A breaker rides on two steel carriages that slide 60 mm along the cradle's side plates. Each carriage hangs on two guide bushes. At the rear bush, this part holds the carriage off the side plate and supports the bush.

Datum: the bush's axis and the side plate's inner face.

- Give the carriage a flat face to slide on, 6 mm from the side plate. A 5 mm lever swings in that same gap further forward.
- Support the bush's 11.8 mm spigot, which reaches from 2 to 6 mm off the plate round an M8 stud.
- Pass into the side plate 1.3 kN downward in a short circuit, and 320 N upward with the breaker drawn fully out.
- Keep below a window in the side plate that starts 21 mm above the axis, and behind the lever, which comes within 73 mm.
- Indoor use, greased. 6,000 a year, two per cradle.

The pad is a spacer, a slideway and a socket for the bush in one plate. It is 6 mm S235, the distance the carriage must stand off, and can be welded to the side plate. A flat shape with one hole, wanted 6,000 times a year, is pierced and blanked in one stroke.

The 12 mm hole takes the bush's spigot with 0.2 mm of play. The load so goes from bush to pad to weld, and the M8 stud is spared the bending. In a short circuit the hole's edge sees 1300 N / (11.8 × 4 mm²), or 28 MPa.

The plate measures 70 × 42 mm. The hole is 6 mm above its middle, so the top edge is 15 mm above the axis and leaves 6 mm to the window, room for a weld. The front edge is 35 mm from the axis, well behind the lever. Corners are rounded to 4 mm.

The model, in OpenSCAD:

```openscad
// Rear slide pad, drawn in the cradle's coordinates: y runs forward, z up, and x through the thickness.
// The bush's axis, the brief's datum, is at y = 106, z = 90. With front = true it draws the front bush's pad instead.

$fn = 96;

PAD_T = 6;
GUIDES = [[106, 90], [288, 90]];
GUIDE_SPIGOT = 12;

front = false;

guide = GUIDES[front ? 1 : 0];

module panel(centre, wide, high, r) {
    translate(centre)
        offset(r = r)
            square([wide - 2 * r, high - 2 * r], center = true);
}

module plate() {
    rotate([90, 0, 90])
        linear_extrude(height = PAD_T)
            difference() {
                panel(guide - [0, 6], front ? 40 : 70, 42, r = 4);
                translate(guide)
                    circle(d = GUIDE_SPIGOT);
            }
}

plate();
```
